Could you do the right arm for a robot figure? It doesn't move. It hangs against the flat side of a card body and points down and forward, 30 degrees from vertical.

Datum: the centre of the shoulder end, on the face toward the body, z up along the arm, x away from the body, y toward the figure's back. Right means on your right as you face the figure. A strip of foam tape, 6 mm wide and 30 mm long, holds the arm there from z = −4 to −34. A foam tape block, 20 x 9 x 4 mm, goes inside the hand end against the body side, its 20 mm across the arm.

The locker leaves 39 mm beside the body. It should look like an arm, round at the top and flat at the hand, about 100 mm long. The only load is its own weight and the odd knock. One a year.

A hollow roll of 0.5 mm card looks right and weighs about 3 g, so the strip of tape has little to hold. I cut it flat and roll it on a tapered mandrel.

The shoulder is nearly round, 18.7 mm thick, about half the room beside the body. It keeps an 8 mm flat toward the body so that the 6 mm tape gets full contact. Toward the hand the roll is pinched to 8.6 mm thick and about 30 mm wide. The distance round it hardly changes, from about 66 to 71 mm, so flat card can follow the shape.

The edges butt with a 0.3 mm gap in the middle of the flat inner side. The shoulder tape bridges that seam at the top and the foam block bridges it in the hand, so it needs no lap or glue tab.

The arm is 105 mm long on its centreline, and the hand end is cut at 25 degrees.

The part in CadQuery (millimetres):

```python
"""Right arm. A rolled tube, round at the shoulder and pinched flat toward a slanted end; it hangs down z."""

from math import cos, pi, radians, sin
import cadquery as cq

CARD = 0.5
ARM_L, ARM_R, HAND_CUT = 105, 3, 25
SHOULDER_FLAT, SHOULDER_FACET = 8, 5  # the tube's two broad sides, and each of the ten between them
HAND_FLAT, HAND_FACET = 24, 2.3
ARM_SEAM = 0.3


def arm_outline(flat, facet, z):
    """Twelve corners, from the front end of the side that lies against the body."""
    corners = [cq.Vector(0, -flat / 2, z)]
    for k in range(1, 12):
        step = cq.Vector(sin(k * pi / 6), -cos(k * pi / 6), 0)
        corners.append(corners[-1] + step * (flat if k == 6 else facet))
    return corners


def beyond(point, outward):
    """A block that covers all of the arm on the outward side of a plane."""
    plane = cq.Plane(origin=point, normal=outward)
    return cq.Workplane(plane).rect(4 * ARM_L, 4 * ARM_L).extrude(2 * ARM_L)


def arm_core(inset):
    """The arm's outer shape, less inset all round, running on past both ends."""
    top, end = arm_outline(SHOULDER_FLAT, SHOULDER_FACET, 0), arm_outline(HAND_FLAT, HAND_FACET, -ARM_L)
    core = (
        cq.Workplane("XY", origin=(0, 0, -ARM_L - 9))
        .box(ARM_L, ARM_L, ARM_L + 10, centered=(True, True, False))
    )
    for k in range(12):
        outward = (top[k] - top[k - 1]).cross(top[k] - end[k]).normalized()
        core = core.cut(beyond(top[k] - outward * inset, outward))
    return core.edges().filter(lambda edge: edge.Length() > ARM_L).fillet(ARM_R - inset)


hand_angle = radians(HAND_CUT)

result = (
    arm_core(0)
    .cut(arm_core(CARD))
    .cut(beyond((0, 0, 0), (0, 0, 1)))
    .cut(beyond((0, 0, -ARM_L), (0, -sin(hand_angle), -cos(hand_angle))))
    .cut(cq.Workplane("XY").box(4 * CARD, ARM_SEAM, 3 * ARM_L))
)
```
